Cover for a radiator bay on top of a drone; two per aircraft, 48 a year.

The bay is framed by rails whose tops form one plane. With the datum at the bay's middle, x outboard, M5 threads in the rails are at (−125, ±330) and (180, ±290) mm. They are in rivet nuts, whose heads, 10 mm wide, stand 1 mm above the rails. Inboard, the lid of the next bay begins at x = −185 and covers the whole of the rail there.

A battery pack stands in the bay. Its handle, 24 mm wide in x and 180 long in y, rises 21 mm above the rails at the middle, and a gloved hand must get to it once the cover is off.

The radiator below draws its air partly through this cover: give it at least 0.035 m² of opening. Rain must run off the rest. It sees sun all year, rotor wash and suction from the fans, but no other load.

At 48 a year, a vacuum-forming tool is cheap enough, where an injection mould would never pay. ASA stands up to sun and needs no paint. The sheet is 2.5 mm and thins to about 2.1.

The cover is a shallow box, 71 mm high, which clears the handle by more than 40 mm. Its sides all slope, so it comes off the tool and they shed rain; the outboard side slopes most. On a level top, rain would stand or run into the opening. So the opening's edge is raised by about 3 mm, and the top falls away from it on all sides, by 2° or more. The creases and sloping sides also stiffen the thin sheet against suction.

A flange runs all round and lies over the rails on three sides. Inboard it stops at −183 mm, just short of the next lid and of the rail under that; there the cover's own wall carries the edge from one end rail to the other. Round 6.5 mm holes would leave the four M5 screws too little room for the plastic's growth in the sun. Between the screws 660 mm apart, ASA that warms by 40 K grows 660 x 0.000095 x 40 = 2.5 mm; rails as warm take up 0.6 mm of that, cool ones nothing, and such holes allow only 1.5 mm. So the holes are slots of 6.5 x 9 mm, long in y, which allow 4 mm. The screws are only lightly tightened, so that the flange can slide; a nylon patch on their threads keeps them from working loose.

The opening in the top is 120 x 340 mm, or 0.041 m². It is cut on the router together with the outer edge.

The model, in FreeCAD:

```python
"""Bay cover. z = 0 is the flange's underside, which rests on the nuts' heads, 1 mm above the rails."""

import math
import FreeCAD as App
import Part
from FreeCAD import Vector

FLANGE_R = 20
SHELL = 2.1
BAY_COVER_ROWS = [(0, -172, 165, 316), (12, -170, 163, 314), (66, -158, 68, 255)]
BAY_COVER_FLANGE = (-183, 191, 341)
BAY_COVER_SCREWS = [(-125, 330), (180, 290)]
SLOT = (6.5, 9)  # long in y, where the plastic grows most; the screws are only lightly tightened
INLET_X, INLET = -10, (120, 340)
INLET_RISE, TOP_FOOT = 3, (-150, 65, -250, 250)  # the top falls from the opening to this foot, just inside its rounded edge


def oblong(x0, x1, y0, y1, r, z=0):
    """A rectangular wire with round corners, at height z."""
    ends = []
    for x, y, start in ((x0 + r, y0 + r, 180), (x1 - r, y0 + r, 270), (x1 - r, y1 - r, 0), (x0 + r, y1 - r, 90)):
        angles = [math.radians(start + a) for a in (0, 45, 90)]
        ends.append([Vector(x + r * math.cos(a), y + r * math.sin(a), z) for a in angles])
    edges = []
    for (a, middle, b), after in zip(ends, ends[1:] + ends[:1]):
        edges.append(Part.Arc(a, middle, b).toShape())
        if (b - after[0]).Length > 1e-6:
            edges.append(Part.LineSegment(b, after[0]).toShape())
    return Part.Wire(edges)


def window(x, y, w, h, r=25, z=0):
    return oblong(x - w / 2, x + w / 2, y - h / 2, y + h / 2, r, z)


def extruded(wire, height):
    return Part.Face(wire).extrude(Vector(0, 0, height))


SIDES = (1, -1)


def faceted(rows, corner, edge, grow=0):
    """A frustum through rows, grown by a wall, with round corners and edges."""
    lines = []
    for column, sign in ((1, -1), (2, 1), (3, 1)):
        slopes = [(sign * (b[column] - a[column])) / (b[0] - a[0]) for a, b in zip(rows, rows[1:])]
        lines.append([(sign * a[column] - m * a[0] + grow * math.hypot(1, m), m) for a, m in zip(rows, slopes)])
    heights = [rows[0][0]] + [r[0] + 0.55 * grow for r in rows[1:-1]] + [rows[-1][0] + grow]
    sections = []
    for k, z in enumerate(heights):
        reaches = []
        for line in lines:
            near = [c + m * z for c, m in line[max(k - 1, 0):k + 1]]
            reaches.append(sum(near) / len(near))
        left, right, side = reaches
        sections.append(oblong(-left, right, -side, side, corner + 0.9 * grow, z))
    form = Part.makeLoft(sections, True, True)
    top = [e for e in form.Edges if all(v.Z > heights[-1] - 0.01 for v in e.Vertexes)]
    return form.makeFillet(edge + grow, top)


SHELL_CORNER = 22
SHELL_EDGE = 8
BAY_COVER_SCREW_AT = [(x, s * y) for x, y in BAY_COVER_SCREWS for s in SIDES]
BAY_COVER_SLOTS = [window(x, y, *SLOT, SLOT[0] / 2) for x, y in BAY_COVER_SCREW_AT]
rows = BAY_COVER_ROWS
flange = BAY_COVER_FLANGE
corner = SHELL_CORNER
edge = SHELL_EDGE
wall = SHELL
slots = BAY_COVER_SLOTS


def roof(z):
    # The slopes end 1 mm inside the opening, so that the router cuts its edge out of them
    foot = oblong(*TOP_FOOT, corner, z)
    rim = window(INLET_X, 0, INLET[0] - 2, INLET[1] - 2, 9, z + INLET_RISE)
    return Part.makeLoft([foot, rim], True, True)


piece = extruded(oblong(flange[0], flange[1], -flange[2], flange[2], FLANGE_R), wall)
piece = piece.fuse(faceted(rows, corner, edge, wall)).removeSplitter()
piece = piece.fuse(roof(rows[-1][0] + wall)).removeSplitter()
piece = piece.cut(faceted(rows, corner, edge))
piece = piece.cut(roof(rows[-1][0]))
piece = piece.cut(extruded(window(INLET_X, 0, *INLET, 10, rows[-1][0] - 1), wall + INLET_RISE + 2))
for slot in slots:
    piece = piece.cut(extruded(slot, wall))

result = piece.removeSplitter()
Part.show(result)
```
